On the outer side of a prosthetic ankle sits a push-button that unlocks it, and a knock from a shoe or the other leg must not press it. The button is 15 mm across, stands 9 mm out from a flat aluminium face and goes in by 4 mm; a fingertip still has to reach it from above. Below and ahead of the button the flat ends at a hollow, which comes within 8.7 mm of the button's axis. For fixing there is an M4 thread below the button, 17.7 mm from its axis, for a button-head screw with a 7.6 mm head 2.2 mm high, and on the same line, at 10 mm, a blind hole 2.4 mm wide and 2.5 mm deep. Expect sweat, rain and scuffs; 1,500 a year.

The guard has to stand higher than the button yet leave the finger's way open, so it is a C and not a ring. Its wall sweeps 150° plus rounded ends, centred on the screw below. At 13.5 mm it is 4.5 mm higher than the button, with 0.6 mm round it at the foot. The open side needs that height: with a wall of 9.5 mm, a shoe that leans in over the ends of the C touches the button at about 3° and has it 2.5 mm in at 20°, which is enough to unlock the ankle. With this wall a shoe only begins to touch the button at 28° and has it 2.5 mm in at 39°, and the finger's way from above stays open.

I injection mould it in PA6-GF30, which is stiff and tough enough for knocks and doesn't corrode. It parts at the face that lies on the body, and the walls have 1° of draft. The wall is 3.2 mm thick, with its outer edge rounded so that it doesn't catch on clothing. Its front end overhangs the hollow by up to 2.6 mm and bears on the inner 0.6 mm, so the lower edge there must be free of flash.

A tab 3.8 mm thick takes the single screw. The head sits 2 mm deep in a counterbore, on a floor of 1.8 mm. One screw alone would let the guard turn, so a 2 mm long peg drops into the blind hole.

CAD program (FreeCAD, mm):

```python
"""Button guard. The origin lies on the button's axis, in the body's face; z points out of the face, and x down to the screw."""

import math

import FreeCAD as App
import Part
from FreeCAD import Vector

GUARD_SCREW_R = 17.7
GUARD_PEG_R = 10
GUARD_PEG_D = 2.4
GUARD_PEG_L = 2
M4 = 4
GUARD_R, GUARD_WALL, GUARD_H, GUARD_SWEEP, GUARD_EDGE = 11.3, 3.2, 13.5, 150, 0.8  # so high that a shoe can lean in 28 degrees over the open side
TAB_R, TAB_T, TAB_SINK_D, TAB_FLOOR, DRAFT = 7.3, 3.8, 8.2, 1.8, 1

ORIGIN, Z = Vector(0, 0, 0), Vector(0, 0, 1)
slope = math.tan(math.radians(DRAFT))
middle_r = GUARD_R - GUARD_WALL / 2

# curved wall with round ends
inset = GUARD_H * slope
outer = Part.makeCone(GUARD_R, GUARD_R - inset, GUARD_H, ORIGIN, Z, GUARD_SWEEP)
inner = Part.makeCone(GUARD_R - GUARD_WALL, GUARD_R - GUARD_WALL + inset, GUARD_H, ORIGIN, Z, GUARD_SWEEP)
wall = outer.cut(inner).rotated(ORIGIN, Z, -GUARD_SWEEP / 2)
end_centre = Vector(middle_r, 0, 0)
end = Part.makeCone(GUARD_WALL / 2, GUARD_WALL / 2 - inset, GUARD_H, end_centre, Z, 180)
ends = [
    end.rotated(ORIGIN, Z, GUARD_SWEEP / 2),
    end.rotated(end_centre, Z, 180).rotated(ORIGIN, Z, -GUARD_SWEEP / 2),
]
guard = wall.fuse(ends).removeSplitter()
guard = guard.makeFillet(GUARD_EDGE, [e for e in guard.Edges if e.BoundBox.ZMin > GUARD_H - 0.01])

# screw tab, from the middle of the wall outwards
inset = TAB_T * slope
profile = Part.makePolygon([
    Vector(0, -TAB_R, 0),
    Vector(0, TAB_R, 0),
    Vector(0, TAB_R - inset, TAB_T),
    Vector(0, -TAB_R + inset, TAB_T),
    Vector(0, -TAB_R, 0),
])
tab = Part.Face(profile).extrude(Vector(GUARD_SCREW_R, 0, 0))
screw = Vector(GUARD_SCREW_R, 0, 0)
tip = Part.makeCone(TAB_R, TAB_R - inset, TAB_T, screw, Z, 180).rotated(screw, Z, -90)
tab = tab.fuse(tip).cut(Part.makeCylinder(middle_r, TAB_T))
guard = guard.fuse(tab).removeSplitter()
# the fillet runs on along the tab's straight sides
rim = [
    e for e in guard.Edges
    if e.BoundBox.ZMin > TAB_T - 0.01 and e.BoundBox.ZMax < TAB_T + 0.01 and e.CenterOfMass.x > GUARD_SCREW_R
]
guard = guard.makeFillet(GUARD_EDGE, rim)

# counterbored screw hole
guard = guard.cut(Part.makeCylinder(M4 / 2 + 0.25, TAB_T + 2, Vector(GUARD_SCREW_R, 0, -1)))
guard = guard.cut(Part.makeCylinder(TAB_SINK_D / 2, TAB_T, Vector(GUARD_SCREW_R, 0, TAB_FLOOR)))

# keeps the guard from turning
peg = Part.makeCone(GUARD_PEG_D / 2 - 0.15, GUARD_PEG_D / 2 - 0.05, GUARD_PEG_L, Vector(GUARD_PEG_R, 0, -GUARD_PEG_L))
guard = guard.fuse(peg).removeSplitter()

result = guard
Part.show(result)
```
